The hub joins a magnetised compass needle to its pivot, inside an oil-filled capsule. The datum is the needle's upper face; the needle is 0.3 mm thick, with a 2.4 hole in a disc 6.2 across. The hub hangs on a fixed steel pin, 1.0 across with a 60° point of R0.1, whose tip is at 1.5. Above is a window at 2.3, with a guard ring of 3.8 bore hanging down to 1.5; upside down, the hub may drop 0.2 to 0.5 and must fall back onto the tip. A boss 2.6 across ends at -1.5 below. The needle must tilt 9° freely, turn with the least friction and never work loose. The hub may not be magnetic, and 100,000 are wanted each year at low cost.

A separate jewel would cost a piece and a fitting step, so the bearing seat is formed in the hub itself. Brass C260 is non-magnetic, heads well from wire and is soft enough to stake.

A polished punch sinks the seat: a 110° cone with a bottom radius of 0.2, wider than the pin's point, so contact stays on the axis. The bore below is 1.7 across. The pin reaches about 2 mm into it with 0.35 a side, enough for 9° of tilt, and the hub cannot leave the pin in a drop of 0.4.

Outside, the hub is 3.2 across and 1.9 high. That leaves 0.4 to the window and 0.3 round it in the guard ring, and the top edge is rounded at 0.7. Its tail passes through the needle and is flared to 3.0, which clamps the needle against the shoulder. Black paint goes on the outside only.

CAD program (FreeCAD, mm):

```python
"""Hub. Staking swells the shank tight in the needle and flares the tail. Before that, both are a plain tube of the same volume."""

import math

import FreeCAD as App
import Part
from FreeCAD import Vector

NEEDLE_T = 0.3
HUB_D, HUB_H, HUB_EDGE = 3.2, 1.9, 0.7
SHANK_D, NEEDLE_HOLE, TAIL_D, TAIL_H = 2.3, 2.4, 3, 0.25
CUP_D, CUP_ANGLE, CUP_R, CUP_ROOF = 1.7, 110, 0.2, 0.4  # the seat's bottom is flatter than the pin's point, so they touch on the axis only
staked = True

bore, shank, hole, tail = CUP_D / 2, SHANK_D / 2, NEEDLE_HOLE / 2, TAIL_D / 2
if staked:
    end = -NEEDLE_T - TAIL_H
    outside = [(tail, end), (tail, -NEEDLE_T), (hole, -NEEDLE_T), (hole, 0)]
else:
    end = -(TAIL_H * (tail ** 2 - bore ** 2) + NEEDLE_T * (hole ** 2 - bore ** 2)) / (shank ** 2 - bore ** 2)
    outside = [(shank, end), (shank, 0)]

slope = math.radians(90 - CUP_ANGLE / 2)
seat_top = HUB_H - CUP_ROOF
seat_mid = (CUP_R * math.sin(slope / 2), seat_top - CUP_R * (1 - math.cos(slope / 2)))
seat_end = (CUP_R * math.sin(slope), seat_top - CUP_R * (1 - math.cos(slope)))
cone_end = (bore, seat_end[1] - (bore - seat_end[0]) * math.tan(slope))

edge_inset = HUB_EDGE * (1 - math.cos(math.radians(45)))
edge_mid = (HUB_D / 2 - edge_inset, HUB_H - edge_inset)
edge_end = (HUB_D / 2 - HUB_EDGE, HUB_H)


def points(*pairs):
    return [Vector(x, 0, z) for x, z in pairs]


seat = Part.Arc(*points((0, seat_top), seat_mid, seat_end)).toShape()
sides = Part.makePolygon(points(
    seat_end, cone_end, (bore, end), *outside, (HUB_D / 2, 0), (HUB_D / 2, HUB_H - HUB_EDGE)
))
rounding = Part.Arc(*points((HUB_D / 2, HUB_H - HUB_EDGE), edge_mid, edge_end)).toShape()
roof = Part.makePolygon(points(edge_end, (0, HUB_H), (0, seat_top)))

section = Part.Face(Part.Wire([seat, *sides.Edges, rounding, *roof.Edges]))
hub = section.revolve(Vector(0, 0, 0), Vector(0, 0, 1), 360)

result = hub
Part.show(result)
```
